The bolt on a delivery robot's cargo door, caught by a latch inside the cabinet. Datum: the floor of its seat in the door; distances run inwards along its axis, mm.

An M4 screw holds it from behind the seat. A sprung sleeve with an 8.2 bore slides on it to push the door ajar. The sleeve's front is at 20 with the door shut and must stop at 26.

The bolt passes 20 and 18 holes between 23 and 67, centred 1.5 off its axis, away from the hinge. The hinge is 474 away, so it swings up to 3.5 sideways there. The steel latch plate lies from 67 to 70. Its edge rests 3.3 above the axis and lifts by up to 5. Shutting the door must lift it, without grease.

A pull on the locked door loads the bolt with 315 N; normally it is 24 N. Make 300 a year.

Every interface lies round one axis, so the bolt is turned. Phosphor bronze slides dry on the steel plate without galling.

The shank is 8 mm for the sleeve, up to a step at 26 mm that stops it. The body is 10 mm as far as 64 mm. Then comes a 6 mm neck for the plate, and a 12 mm head whose shoulder is at 70.3 mm, so the door has only 0.3 mm of play outwards. The head still leaves room to swing in the holes.

The cone starts at 4 mm diameter, so its tip passes 1.3 mm under the plate's edge. It grows to 12 mm over 12 mm of length, a slope of 18°, which lifts the plate by 2.7 mm as the door shuts.

The plate catches the head on one side only. At 315 N, tension and bending make about 80 MPa in the neck, far below yield. The M4 thread is 10 mm deep.

The model, in CadQuery:

```python
"""Door bolt."""

import cadquery as cq

PITCH = {3: 0.5, 4: 0.7, 5: 0.8, 6: 1, 8: 1.25}
LEAD_IN = 0.5
REAR = 360
DOOR_GAP = 6
DOOR_Y = REAR + DOOR_GAP
BOLT_HEAD, BOLT_NECK, BOLT_BODY, BOLT_SHANK, BOLT_TIP, BOLT_CONE, BOLT_TAP = 12, 6, 10, 8, 4, 12, 10
CUP_DEEP = 14
KICK = 6
LATCH_Y = 313
LATCH_T = 3


def drilled_depth(d, depth):
    return depth + 3 * PITCH[d]


def tapped(d, depth):
    """A blind thread up from the origin, with its core hole running on."""
    core = round(d - PITCH[d] + 0.01, 1)
    drilled = drilled_depth(d, depth)
    return turned((0, 0), (d / 2, 0), (d / 2, depth), (core / 2, depth), (core / 2, drilled), (0, drilled + 0.3 * core))


def turned(*profile):
    """Revolves an outline of (radius, z) points about z."""
    return cq.Workplane("XZ").polyline(profile).close().revolve(360, (0, 0, 0), (0, 1, 0))


LATCH_FRONT = LATCH_Y - LATCH_T
CUP_FLOOR = DOOR_Y + CUP_DEEP
BOLT_STEPS = (CUP_FLOOR - REAR + KICK, CUP_FLOOR - LATCH_Y - 3, CUP_FLOOR - LATCH_FRONT + 0.3)  # shank, body and neck end here

shank, body, neck = BOLT_STEPS
bolt = turned((0, 0), (BOLT_SHANK / 2 - LEAD_IN, 0), (BOLT_SHANK / 2, LEAD_IN), (BOLT_SHANK / 2, shank), (BOLT_BODY / 2, shank), (BOLT_BODY / 2, body), (BOLT_NECK / 2, body),
              (BOLT_NECK / 2, neck), (BOLT_HEAD / 2, neck), (BOLT_HEAD / 2, neck + 2), (BOLT_TIP / 2, neck + 2 + BOLT_CONE), (0, neck + 2 + BOLT_CONE))

result = bolt.cut(tapped(4, BOLT_TAP))
```
